The left thigh of a walking-aid wearer is pulled through this link, which runs from a socket at the hip round the front of the thigh. Origin: centre of the socket's mouth, wearer standing; x to the rear, y inward, z up.

The socket points 70° forward of plumb. Its two bushes suit 6 mm bar and are 20.5 mm deep in all; the link turns freely in them. It ends 22.5 mm inside, where an M2.5 shoulder screw is fixed to it.

Below, a clamping sleeve slides on the link along a line 13° rearward of plumb. The sleeve's top is at (-43, 88, -181) in mid-travel and moves 35 mm either way. The link ends 60 mm below that mid-point and carries a piston there, held by an M3 screw.

The thigh pulls fore and aft with 9 N, at worst at (-10, 88, -321). Sweat and rain reach it. 5,000 a year.

Both ends must be straight, round and 6 mm across, for the bushes and for the sleeve. Bright h9 bar is all of that as sold, so I bend it and leave its surface alone apart from plating against sweat.

The pull acts 333 mm from the socket, so the bar bends with 3.0 N m, or 141 MPa. Quenched and tempered 42CrMo4 takes that with a wide margin, so the bar won't lose its shape.

Two bends carry it forward, across and down. Both have a 66 mm radius, so one former does. The first starts about 5 mm outside the socket. The second ends about 31 mm above the sleeve's highest position, so the sleeve never reaches a curve.

The blank is about 328 mm long. After bending, only the ends are worked: chamfered 0.4 mm, and tapped M2.5, 5 mm deep, above and M3, 7 mm deep, below.

The part in CadQuery (millimetres):

```python
"""Rod left."""

from math import cos, radians, sin, tan
import cadquery as cq

SLIDE_TRAVEL = 70
SOCKET_ANGLE = 70  # forward of plumb, standing
SOCKET_DEPTH = 27
KEEPER_NECK = (3.5, 3)
KEEPER_HEAD = (5.5, 1.5)
ROD_D, ROD_BEND_R = 6, 66  # bright bar h9, quenched and tempered as sold
ROD_IN_SOCKET = SOCKET_DEPTH - KEEPER_HEAD[1] - KEEPER_NECK[1]
ROD_FIRST, ROD_CROSSING, ROD_INWARD, ROD_TO_COLLAR = 50, 66, 88, 103  # between corners
ROD_CROSSING_ANGLE, ROD_LOWER_ANGLE = 16.5, -13
ROD_TAPS = [(2.5, 2.05, 5), (3, 2.5, 7)]  # thread, core and depth, for the keeper and the piston
BUSH_LENGTH = 12
PISTON_CUP = 3
SLEEVE_TOP = -10
PISTON_TOP = SLEEVE_TOP - BUSH_LENGTH - SLIDE_TRAVEL / 2
DRILL_CONE = tan(radians(31))


def tapped(d, core, depth):
    """A tapped blind hole that goes down from the origin, with its core drilled 2 deeper."""
    bottom = -depth - 2
    return (
        cq.Workplane("XZ")
        .polyline([(0, 0), (d / 2, 0), (d / 2, -depth), (core / 2, -depth), (core / 2, bottom), (0, bottom - core / 2 * DRILL_CONE)])
        .close()
        .revolve(360, (0, 0), (0, 1))
    )


def downward(forward):
    """The direction so many degrees forward of plumb."""
    return cq.Vector(-sin(radians(forward)), 0, -cos(radians(forward)))


SOCKET_WAY, LOWER_WAY = downward(SOCKET_ANGLE), downward(ROD_LOWER_ANGLE)
ROD_KNEE = SOCKET_WAY * ROD_FIRST + downward(ROD_CROSSING_ANGLE) * ROD_CROSSING + cq.Vector(0, ROD_INWARD, 0)
ROD_CORNERS = [SOCKET_WAY * -ROD_IN_SOCKET, SOCKET_WAY * ROD_FIRST, ROD_KNEE, ROD_KNEE + LOWER_WAY * (ROD_TO_COLLAR - PISTON_TOP + PISTON_CUP)]


def bent(corners, radius):
    """The line through the corners, with each bend rounded."""
    edges, start = [], corners[0]
    for a, b, c in zip(corners, corners[1:], corners[2:]):
        before, after = (b - a).normalized(), (c - b).normalized()
        reach = radius * tan(before.getAngle(after) / 2)
        bend_start, bend_end = b - before * reach, b + after * reach
        edges.append(cq.Edge.makeLine(start, bend_start))
        edges.append(cq.Edge.makeTangentArc(bend_start, before, bend_end))
        start = bend_end
    edges.append(cq.Edge.makeLine(start, corners[-1]))
    return cq.Wire.assembleEdges(edges)


def make_rod_left():
    """About the socket's mouth, as it hangs when the wearer stands. The bar is the journal as it is sold, and only its ends are tapped.
    It turns freely in the socket, so that no side push can lever on socket or hip bearing."""
    rod = (
        cq.Workplane(cq.Plane(ROD_CORNERS[0], (0, 1, 0), SOCKET_WAY))
        .circle(ROD_D / 2)
        .sweep(bent(ROD_CORNERS, ROD_BEND_R))
        .faces("%PLANE")
        .edges()
        .chamfer(0.4)
    )
    ends = (cq.Plane(ROD_CORNERS[0], (0, 1, 0), SOCKET_WAY * -1), cq.Plane(ROD_CORNERS[-1], (0, 1, 0), LOWER_WAY))
    for end, (d, core, depth) in zip(ends, ROD_TAPS):
        rod = rod.cut(cq.Workplane(obj=tapped(d, core, depth).val().moved(cq.Location(end))))
    return rod


result = make_rod_left()
```
